The front of our camera cart's cabinet is an ABS shell curved about an upright axis, outer radius 235 mm. A door lies on it, and its edges must not stand proud. Design the surround.

Angles are from the cabinet's middle plane, heights from the floor. The door covers ±38° and 215 to 594 mm, with R12 corners, and its outer face is at radius 238. The shell's curve ends at ±42° and its lower edge is at 200 mm.

Two ABS hinges, 45 mm long and centred at 300 and 500 mm, sit across the door's edge at one side. Their fixed leaves reach 13.2 mm from the seam and need a footing. They carry a door of about 0.4 kg. Theatre use, wiped down; 60 a year.

The surround has to bring the surface up to the door's face, so it is 3 mm thick: inner radius 235 on the shell, outer radius 238 level with the door. ABS sheet suits, because it can be cemented both to the shell and to the hinges. It is laser cut and bent hot to its single curve, which needs no mould for 60 a year.

The hinge leaf sets the side border. From 38.2° to 41.5° at radius 238 it is 13.7 mm wide, just enough for a leaf that reaches 13.2 mm from the seam, and it still ends inside the shell's curve.

The frame runs from 203 to 606 mm. Its opening leaves 0.7 mm above and below the door and 0.8 mm at the sides. Inner and outer corners all have R12, in keeping with the door's.

The part in CadQuery (millimetres):

```python
"""Door frame. Its front faces -y, z is the height above the floor, and the axis of its curve stands at x = 0, y = 56."""

import cadquery as cq
from math import cos, radians, sin, tan

# Cabinet
APEX, FRONT_R, WALL = 179, 235, 3
CENTRE = FRONT_R - APEX

# Door
FRAME, LEAF = 41.5, 38
LOW, HIGH, BORDER = 203, 606, 12


def bent_section(angle, t):
    inner, outer = FRONT_R, FRONT_R + t
    s, c = sin(radians(angle)), cos(radians(angle))
    return (
        cq.Workplane("XY", origin=(0, CENTRE, LOW))
        .moveTo(-outer * s, -outer * c)
        .threePointArc((0, -outer), (outer * s, -outer * c))
        .lineTo(inner * s, -inner * c)
        .threePointArc((0, -inner), (-inner * s, -inner * c))
        .close()
    )


def window(angle, low, high):
    """An opening in the cabinet's curved front, cut square to the sheet."""
    far = FRONT_R + 20
    half = far * tan(radians(angle))
    return (
        cq.Workplane("XY", origin=(0, CENTRE, low))
        .polyline([(0, 0), (-half, -far), (half, -far)])
        .close()
        .extrude(high - low)
    )


frame = (
    bent_section(FRAME, WALL)
    .extrude(HIGH - LOW)
    .cut(window(LEAF + 0.2, LOW + BORDER - 0.7, HIGH - BORDER + 0.7))
    .edges()
    .filter(lambda e: abs(e.Length() - WALL) < 0.01)
    .fillet(BORDER)
)

result = frame
```
